- Keeps a rinsing-water bottle in its place on a robot's aluminium paint tray, and stops the paint tank behind it from creeping forward.
- Datum: the bottle's rear right corner on the tray floor.
- Bottle: 116 mm long, 176 mm wide and 230 mm high, upright edges rounded to 16 mm, 4.2 kg full. It is lifted out upward.
- The tray's own 35 mm lips hold the bottle's front and left sides, with 4 to 5 mm of play.
- The tank's front face is 8 mm behind the bottle.
- In a hard stop the tank pushes forward with 85 N, taken at 35 mm height.
- Paint, water and mud; the tray is coated after welding.
- 120 a year.

Only the rear and right sides of the bottle are open, so an angle with two upright walls is enough. It is cut and bent once from 1.9 mm 5052 and welded to the tray before coating.

The rear wall has to fit the 8 mm between bottle and tank. With 1 mm of play to the bottle and 1.9 mm of sheet, 5 mm remain to the tank.

Both walls are 70 mm high, twice the tray's lips and low enough to leave most of the bottle free to grip. They are 172 and 114 mm long, just short of the bottle's sides. The tank's 85 N at 35 mm height bends the long wall with 3 N m, about 29 MPa at its foot. The upper free corners are rounded to 6 mm, because hands reach in here.

The model, in build123d:

```python
"""Bottle holder. x runs left, y up and z forward, from where the outer faces of both walls would meet on the tray floor: 2.9 mm behind and 2.9 mm to the right of the bottle's corner."""

import math
from functools import cache
from build123d import *

THIN = 1.9
MID = 3.04
THICK = 4.76
HEAVY = 6.35
BEND_R = {THIN: 2, MID: 4, THICK: 6, HEAVY: 10}
BOTTLE = (116, 176, 230)
HOLDER_H = 70


def tan(angle):
    return math.tan(math.radians(angle))


def outline(points):
    """A closed sketch. A corner (x, y, r) is rounded, or chamfered if r is negative."""
    with BuildSketch() as sketch:
        Polygon(*[p[:2] for p in points], align=None)
        for x, y, r in (p for p in points if len(p) > 2):
            corner = sketch.vertices().sort_by_distance((x, y, 0))[0]
            fillet(corner, r) if r > 0 else chamfer(corner, -r)
    return sketch.sketch


def wall(plane, points, t):
    extrude(plane * outline(points), amount=t, dir=plane.z_dir)


def setback(t, angle=90):
    """From the outside corner of a bend to where its radius begins."""
    return (BEND_R[t] + t) * tan(angle / 2)


def fold(plane, p, q, angle, t):
    """Bends a sheet up along its edge p-q. Gives the next wall's plane: origin in the middle of the bend's end, y outward."""
    a, b, n = plane.from_local_coords(p), plane.from_local_coords(q), plane.z_dir
    centre, along = (a + b) / 2 + n * (t + BEND_R[t] if angle > 0 else -BEND_R[t]), (a - b).normalized()
    axis = Axis(centre, along if angle > 0 else -along)
    revolve(Face(Wire.make_polygon([a, b, b + n * t, a + n * t])), axis, abs(angle))
    return Plane(origin=centre + ((a + b) / 2 - centre).rotate(axis, abs(angle)), x_dir=along, z_dir=n.rotate(axis, abs(angle)))


@cache
def make_bottle_holder():
    s = setback(THIN)
    with BuildPart() as part:
        wall(Plane.XY, [(s, 0), (BOTTLE[1] - 4, 0), (BOTTLE[1] - 4, HOLDER_H, 6), (s, HOLDER_H)], THIN)
        side = fold(Plane.XY, (s, HOLDER_H), (s, 0), 90, THIN)
        wall(side, [(-HOLDER_H / 2, 0), (HOLDER_H / 2, 0), (HOLDER_H / 2, BOTTLE[0] - 6, 6), (-HOLDER_H / 2, BOTTLE[0] - 6)], THIN)
    return part.part


result = make_bottle_holder()
```
